An orbital sander's crank carries the freely turning pad spindle 2.5 mm off its own axis, at up to 10,000 rpm. Heights count from the lower face of the lower main bearing. Two 6900 bearings (10 × 22 × 6 mm) sit at 0 to 6 and 30 to 36 mm; between them an air rotor with a 10 mm bore slides on from above, driven by a 3 × 3 × 10 mm key centred at 18 mm. An M3 screw with a washer in the shaft's top end secures the upper bearing, whose inner ring is held by retaining compound. The spindle runs in two stacked 6201 bearings (12 × 32 × 10 mm) from 11 to 31 mm below; its end, with a circlip, stands 2.5 mm above them. A fixed ring with a 19 mm hole fills the first 3 mm below; its screw heads reach 6 mm below, outside 23.7 mm radius, and are driven from below, past the crank. The room beneath is 55 mm across, down to the pad at 36 mm. Pad, spindle and inner rings weigh 155 g, the spindle bearings' outer rings 48 g, and all must be balanced. Sanding pushes sideways with 65 N, 53 mm below. 300 a year.

At 10,000 rpm the 203 g of pad, spindle and spindle bearings pull with 0.203 × 0.0025 × 1,047² = 556 N, so the balance weight matters as much as the shaft. I make both in one piece of 42CrMo4, with no joint to loosen. A hub of 38 mm stands round the offset 32 mm seat, and the weight spreads opposite it to a 23.5 mm radius. The weight starts 17 mm below the datum and ends at 35, as near the pad as the room allows, because every millimetre of height between the two leaves a rocking couple. Sanding bends the shaft with 65 N × 56 mm = 3.6 N m, 37 MPa at 10 mm diameter. Only the lower bearing's seat is a press fit; above it the shaft is 0.03 mm smaller, so that the rotor slides on. Two M4 screws at the hub's edge retain the spindle bearings. It is turned, milled and ground on the journals.

The model, in CadQuery:

```python
"""Crank. Z points up; the lower face of the lower main bearing, from which heights count, lies at z = -47."""

import math
import cadquery as cq

PITCH = {3: 0.5, 4: 0.7}
KEYS = {10: (3, 1.4)}  # DIN 6885: shaft -> key's width, keyway's depth in the hub


def polar(radius, angle):
    return radius * math.cos(math.radians(angle)), radius * math.sin(math.radians(angle))


def tapped(size, depth):
    """A blind tapped hole down from the origin: thread, then the drill that goes first, with its point."""
    drill = round(size - PITCH[size] + 0.001, 1)
    drilled = depth + 2.5 * PITCH[size]
    return (
        cq.Workplane("XZ")
        .polyline([(0, 0), (size / 2, 0), (size / 2, -depth), (drill / 2, -depth), (drill / 2, -drilled), (0, -drilled - 0.3 * drill)])
        .close()
        .revolve(360, (0, 0), (0, 1))
    )


def stadium(r0, r1, length):
    """Two circles, at the origin and at that length along -X, with their common tangents."""
    lean = math.degrees(math.asin((r0 - r1) / length))
    (x0, y0), (x1, y1) = polar(r0, lean), polar(r1, lean)
    return (
        cq.Workplane("XY")
        .moveTo(-y0, -x0)
        .threePointArc((r0, 0), (-y0, x0))
        .lineTo(-length - y1, x1)
        .threePointArc((-length - r1, 0), (-length - y1, -x1))
        .close()
    )


PRESS = 0.01
LEAD_IN = 0.5
B6900 = (10, 22, 6)
B6201 = (12, 32, 10)
FLOAT = 0.1
KEY_LEN = 10

SANDER_ROOF = 11
END_PLATE_T = 9
LINER_H = 18
MOTOR_END = SANDER_ROOF + 2 * END_PLATE_T + LINER_H
ORBIT = 5
CRANK_TOP = 51
CRANK_END = 78
CRANK_HUB = 38
WEIGHT_R, WEIGHT_TOP, WEIGHT_END, WEIGHT_EDGE = 23.5, 64.3, 82, 5  # the weight opposite the pad cancels its force, and lies so low that little couple is left
EDGE = 0.3
SHAFT_END = FLOAT - SANDER_ROOF

# Weight
outline = stadium(CRANK_HUB / 2, 35, 30).extrude(WEIGHT_END - WEIGHT_TOP).translate((ORBIT / 2, 0, -WEIGHT_END))
weight = (
    cq.Workplane("XY", origin=(0, 0, -WEIGHT_END))
    .circle(WEIGHT_R)
    .extrude(WEIGHT_END - WEIGHT_TOP)
    .faces("<Z")
    .chamfer(EDGE)
    .intersect(outline)
)

# Hub
hub = (
    cq.Workplane("XY", origin=(ORBIT / 2, 0, -WEIGHT_TOP))
    .circle(CRANK_HUB / 2)
    .extrude(WEIGHT_TOP - CRANK_TOP)
)

# Shaft
shoulder_r, press_r, shaft_r = 14.5 / 2, (B6900[0] + PRESS) / 2, (B6900[0] - 0.02) / 2
shaft = (
    cq.Workplane("XZ")
    .polyline([
        (0, -CRANK_TOP),
        (shoulder_r, -CRANK_TOP),
        (shoulder_r, -MOTOR_END - EDGE),
        (shoulder_r - EDGE, -MOTOR_END),
        (press_r, -MOTOR_END),
        (press_r, B6900[2] - MOTOR_END),
        (shaft_r, B6900[2] - MOTOR_END),
        (shaft_r, SHAFT_END - EDGE),
        (shaft_r - EDGE, SHAFT_END),
        (0, SHAFT_END),
    ])
    .close()
    .revolve(360, (0, 0), (0, 1))
)

# Clearance below the hub, beside the edge of the weight
clearance = (
    cq.Workplane("XY", origin=(20 - WEIGHT_EDGE, 0, -WEIGHT_END))
    .rect(40, 68)
    .extrude(WEIGHT_END - CRANK_END)
)

# Bearing seat with its lead-in, and the recess above it
seat_r, seat_top = B6201[1] / 2, 2 * B6201[2] - CRANK_END
seat = (
    cq.Workplane("XZ", origin=(ORBIT / 2, 0, 0))
    .polyline([
        (0, -WEIGHT_END),
        (seat_r + 1.5, -WEIGHT_END),
        (seat_r + 1.5, -CRANK_END),
        (seat_r + LEAD_IN, -CRANK_END),
        (seat_r, LEAD_IN - CRANK_END),
        (seat_r, seat_top),
        (27 / 2, seat_top),
        (27 / 2, seat_top + 3),
        (0, seat_top + 3),
    ])
    .close()
    .revolve(360, (0, 0), (0, 1))
)

# The seat of a parallel key on the +X side of the shaft
key_width, in_hub = KEYS[B6900[0]]
keyseat = (
    cq.Workplane("YZ", origin=(B6900[0] / 2 + in_hub - 0.2 - key_width, 0, END_PLATE_T + LINER_H / 2 - MOTOR_END))
    .slot2D(KEY_LEN, key_width, 90)
    .extrude(key_width)
)

crank = weight.union(hub).union(shaft).cut(clearance).cut(seat).cut(keyseat)

# Tapped holes: the keeper's from below, the shaft's from above
keeper_tap = tapped(4, 8).rotate((0, 0, 0), (1, 0, 0), 180)
for angle in (100, 260):
    x, y = polar(CRANK_HUB / 2, angle)
    crank = crank.cut(keeper_tap.translate((ORBIT / 2 + x, y, -CRANK_END)))
crank = crank.cut(tapped(3, 8).translate((0, 0, SHAFT_END)))

result = crank
```
